A crawler's wheel hangs in a fork whose axle slots are open at the bottom. Should an axle nut work loose, the wheel must not fall out in the pipe. Please design the piece under the nut that prevents it.

Datum: the axle's centre on the leg's outer face. The leg is 6 mm thick and has a 5 mm through hole 14 mm above the axle, on the closed side of the slot. The slot is 8.1 mm wide. The axle end is M10 with two flats, 8 mm apart, that lie along the slot's sides. The nut is 16 mm across flats.

The wheel weighs about 1.5 kg. Allow three times that for rough carrying, 45 N, all on one side. Dry, dusty surroundings; 160 a year.

The simplest lock is a washer that hooks into the hole already in the leg. While it is on the axle and its tab is in the hole, the axle cannot slide down the slot, even with the nut slack.

It is laser-cut from 1.5 mm stainless 304, which needs no coating, and has one bend. The disc is 20 mm across, wider than the nut. Its hole is 10.3 mm with flats 8.3 mm apart, so the axle stops it from turning with the nut.

The tab is 4 mm wide. It reaches 5 mm down and so stays inside the 6 mm leg. The bend must enter the 5 mm hole too, or the disc does not lie flat. At the tab's edges the hole's rim lies 12.5 and 15.5 mm from the axle. With a 1.5 mm inner radius and the tab in the middle of the hole, the bend would start at 11.75 mm and foul the rim by 0.2 mm. So the inner radius is 1 mm, and the tab is centred 14.5 mm from the axle, 0.5 mm above the hole's middle. The bend then starts at 12.75 mm and the tab's far face lies at 15.25 mm, which leaves 0.25 mm on either side. With 45 N at its very tip the bending stress beside the bend is 45 × 5.75 / 1.5 = 173 MPa, under the sheet's yield of about 210. Tumbling takes off the burrs.

The model, in FreeCAD:

```python
"""Tab washer. It lies between z = 0, the leg's outer face, and its thickness. x runs up the leg from the axle; the tab points toward -z, into the leg."""

import math
import FreeCAD as App
import Part
from FreeCAD import Vector

THREAD_D = 10
FLATS = 8
WASHER_D = 20
TAB_X = 14.5  # 0.5 above the middle of the leg's hole, so that the bend clears the rim
TAB_W = 4
TAB_L = 5
TAB_T = 1.5
BEND_R = 1  # inner
TAB_PLAY = 0.3
TAB_LINE = [(WASHER_D / 2 - 2, 0), (TAB_X - TAB_T / 2, 0), (TAB_X - TAB_T / 2, -TAB_L)]


def bent_section(line, thickness, radius):
    """The section of a strip, bent down once, that lies to the left of line; radius is the inner one."""
    start, corner, end = [Vector(x, 0, z) for x, z in line]
    center = corner + Vector(-radius, 0, -radius)
    up, out = Vector(0, 0, 1), Vector(1, 0, 0)
    middle = Vector(math.sqrt(0.5), 0, math.sqrt(0.5))
    outer_r = radius + thickness
    edges = [
        Part.LineSegment(start, center + up * radius),
        Part.Arc(center + up * radius, center + middle * radius, center + out * radius),
        Part.LineSegment(center + out * radius, end),
        Part.LineSegment(end, end + out * thickness),
        Part.LineSegment(end + out * thickness, center + out * outer_r),
        Part.Arc(center + out * outer_r, center + middle * outer_r, center + up * outer_r),
        Part.LineSegment(center + up * outer_r, start + up * thickness),
        Part.LineSegment(start + up * thickness, start),
    ]
    return Part.Face(Part.Wire([e.toShape() for e in edges]))


def tab_washer_hole():
    """It takes the axle's flats."""
    width = FLATS + TAB_PLAY
    hole = Part.makeCylinder((THREAD_D + TAB_PLAY) / 2, TAB_T)
    return hole.common(Part.makeBox(WASHER_D, width, TAB_T, Vector(-WASHER_D / 2, -width / 2, 0)))


section, hole = bent_section(TAB_LINE, TAB_T, BEND_R), tab_washer_hole()
section.translate(Vector(0, -TAB_W / 2, 0))
tab = section.extrude(Vector(0, TAB_W, 0))

washer = Part.makeCylinder(WASHER_D / 2, TAB_T)
washer = washer.cut(hole)
washer = washer.fuse(tab).removeSplitter()

result = washer
Part.show(result)
```
